A control cabinet on a rail cart has its front and sides in one 2 mm sheet: 480 mm wide outside, 350 deep, 208 high, with 2 mm inside bend radii. This part closes the floor and back. Positions are from the middle of the width, right positive seen from the front, and from the floor's underside.
- Back, M25 sockets: (-105, 162) and (-150, 162).
- Back, M16 sockets: (-160, 119), (-195, 119) and (-195, 162).
- Back, press-in M6 earth studs: -50, -15, 20 and 55, all 112 high.
- Back, snap-in fan: 92 mm square opening at (160, 109).
- Floor: 8 kg of switchgear on four press-in M5 standoffs, 195 mm to each side, 112 mm ahead of the cabinet's middle and 132 mm behind it.
- Dusty works air; 40 a year.

Floor and back are one 2 mm DC01 sheet with a single bend, so the rear lower edge has no seam to seal. It is 476 mm wide and fits between the cabinet's sides, where it is welded and then powder-coated.

All openings are cut by the laser in the flat sheet, so the sockets, fan and switchgear keep their places to each other without a drilling jig. The socket holes are 25.5 and 16.5 mm, which gives the threads 0.5 mm of play. The standoffs press into 7.1 mm holes and the earth studs into 6 mm ones, so no nuts are needed under the floor.

The floor's two front corners would foul the inside bends of the front sheet. A 2 mm chamfer on each clears them.

The part in CadQuery (millimetres):

```python
"""Cabinet back."""

import cadquery as cq

CAB_W, CAB_D, CAB_H, CAB_Z, CAB_FRONT, SHEET, SHEET_R = 480, 350, 208, 223, -2430, 2, 2
CAB_Y = CAB_FRONT + CAB_D / 2
PANEL_POSTS = [(x, y) for x in (-195, 195) for y in (-122, 122)]
PANEL_Y = CAB_Y + 10
VENT_CUTOUT = 92
VENT_Z = 332
FAN_X = 160
LARGE_SOCKETS, SMALL_SOCKETS = ((-105, 385), (-150, 385)), ((-160, 342), (-195, 342), (-195, 385))  # supply, motor; beacon, aerial, pendant
EARTH_XS = (-50, -15, 20, 55)
EARTH_Z = 335

BACK_W = CAB_W - 2 * SHEET
BACK_HOLES = [*[(x, z - CAB_Z, 25.5) for x, z in LARGE_SOCKETS], *[(x, z - CAB_Z, 16.5) for x, z in SMALL_SOCKETS],
              *[(x, EARTH_Z - CAB_Z, 6) for x in EARTH_XS]]
STANDOFFS, STANDOFF_D = [(x, y + PANEL_Y - CAB_Y) for x, y in PANEL_POSTS], 7.1

BEND = SHEET + SHEET_R  # outer radius of the bend

back = (
    cq.Workplane("YZ")
    .moveTo(SHEET - CAB_D / 2, 0)
    .lineTo(CAB_D / 2 - BEND, 0)
    .tangentArcPoint((CAB_D / 2, BEND), relative=False)
    .lineTo(CAB_D / 2, CAB_H)
    .lineTo(CAB_D / 2 - SHEET, CAB_H)
    .lineTo(CAB_D / 2 - SHEET, BEND)
    .tangentArcPoint((CAB_D / 2 - BEND, SHEET), relative=False)
    .lineTo(SHEET - CAB_D / 2, SHEET)
    .close()
    .extrude(BACK_W / 2, both=True)
    .edges("|Z").edges("<Y").chamfer(SHEET_R)
)

rear = cq.Workplane("XZ", origin=(0, CAB_D / 2, 0))
for x, z, diameter in BACK_HOLES:
    back = back.copyWorkplane(rear).pushPoints([(x, z)]).circle(diameter / 2).cutBlind(SHEET)
back = (
    back.copyWorkplane(rear)
    .pushPoints([(FAN_X, VENT_Z - CAB_Z)])
    .rect(VENT_CUTOUT, VENT_CUTOUT)
    .cutBlind(SHEET)
)
back = (
    back.copyWorkplane(cq.Workplane("XY"))
    .pushPoints(STANDOFFS)
    .circle(STANDOFF_D / 2)
    .cutBlind(SHEET)
)

result = back
```
